In the robot's wrist a hypoid ring gear sits on a splined shaft. Its distance from the pinion sets the backlash, and machining errors move it by a tenth or so either way. Design the piece that corrects this at assembly.

- It sits between the inner ring of a 30203 taper roller bearing, whose back face is 28 mm across with a 17 mm bore and a 1 mm chamfer, and the back of the gear, which is 26 mm across.
- The gap between them is nominally just under half a millimetre.
- The shaft is 17 mm in diameter at the bearing. The spline that follows is 16.8 mm over its tips and carries all the torque.
- A nut clamps the stack with up to 10 kN.

It runs in oil. One is fitted in each of 1,500 robots a year, and the fitter needs a choice.

What the fitter needs is a set of flat washers that differ only in thickness. Cutting them by laser from shim steel suits that: the sheet gives the thickness, and one program cuts every size without a tool. The nominal one is 0.46 mm. The fitter tries the mesh and changes to a thinner or thicker one until the backlash is right.

The outside is 24 mm, which stays inside both the gear's back and the bearing's face, so nothing projects toward the rollers. The bore is 17.1 mm. It slides over the spline, whose tips keep it central within 0.2 mm.

Outside the bearing's chamfer that leaves 169 mm² of contact. At 10 kN the pressure is 59 MPa, which plain DC01 bears without yielding, so the setting lasts. The spline takes the torque, so the shim needs neither key nor hardening. Oil protects it, and a coating would only add an uncertain thickness.

The part in OpenSCAD (millimetres):

```openscad
// J6 mesh shim.

$fn = 96;

MESH_SHIM = 0.46;
TAPER_BEARING_BORE = 17;
J6_SHIM_OD = 24;
J6_SHIM_BORE = TAPER_BEARING_BORE + 0.1;

module washer(od, bore, thickness) {
    linear_extrude(thickness)
        difference() {
            circle(d = od);
            circle(d = bore);
        }
}

washer(J6_SHIM_OD, J6_SHIM_BORE, MESH_SHIM);
```
